A glue valve shuts when a hardened 2.96 mm needle with a 60 degree point is pressed down by an 85 N spring, and it needs a replaceable edge to close on; 100 are wanted a year. The aluminium nozzle below has a recess 8 mm in diameter and 4 mm deep, with a 3 mm passage leading on to a 0.8 mm tip. Glue stands above at up to 83 bar, and the needle's blunt end reaches 1 mm below the top of the recess when shut.

Aluminium would soon be dented by a hardened point, so the edge is a separate insert in stainless 303, turned from bar. It is softer than the needle, so the seat wears first, and it is replaced together with its nozzle.

The insert is a plain disc, 4 mm high and flush with the nozzle. At 8.04 mm diameter it presses 0.04 mm into the recess, helped by a 0.4 mm chamfer on the lower edge. It needs no shoulder, because the glue's pressure pushes it onto the recess floor.

The through bore is 2 mm, and its sharp upper rim is the sealing line. Shut, the glue lifts the needle only on the ring between 2.96 and 2 mm: 3.7 mm² x 8.3 MPa = 31 N against 85 N of spring. The bore is still far wider than the 0.8 mm tip, so the seat hardly slows the flow.

CAD program (FreeCAD, mm):

```python
"""Seat."""

import FreeCAD as App
import Part
from FreeCAD import Vector

TURNED_PRESS = 0.04
SEAT_D = 8
SEAT_H = 4
SEAT_BORE = 2


def turned(profile):
    """Revolves corners (diameter, z) about z."""
    points = [Vector(d / 2, 0, z) for d, z in profile]
    face = Part.Face(Part.makePolygon(points + points[:1]))
    return face.revolve(Vector(0, 0, 0), Vector(0, 0, 1), 360)


def make_seat():
    d = SEAT_D + TURNED_PRESS
    bore = SEAT_BORE
    return turned([(bore, 0), (d - 0.8, 0), (d, 0.4), (d, SEAT_H), (bore, SEAT_H)])


result = make_seat()
Part.show(result)
```
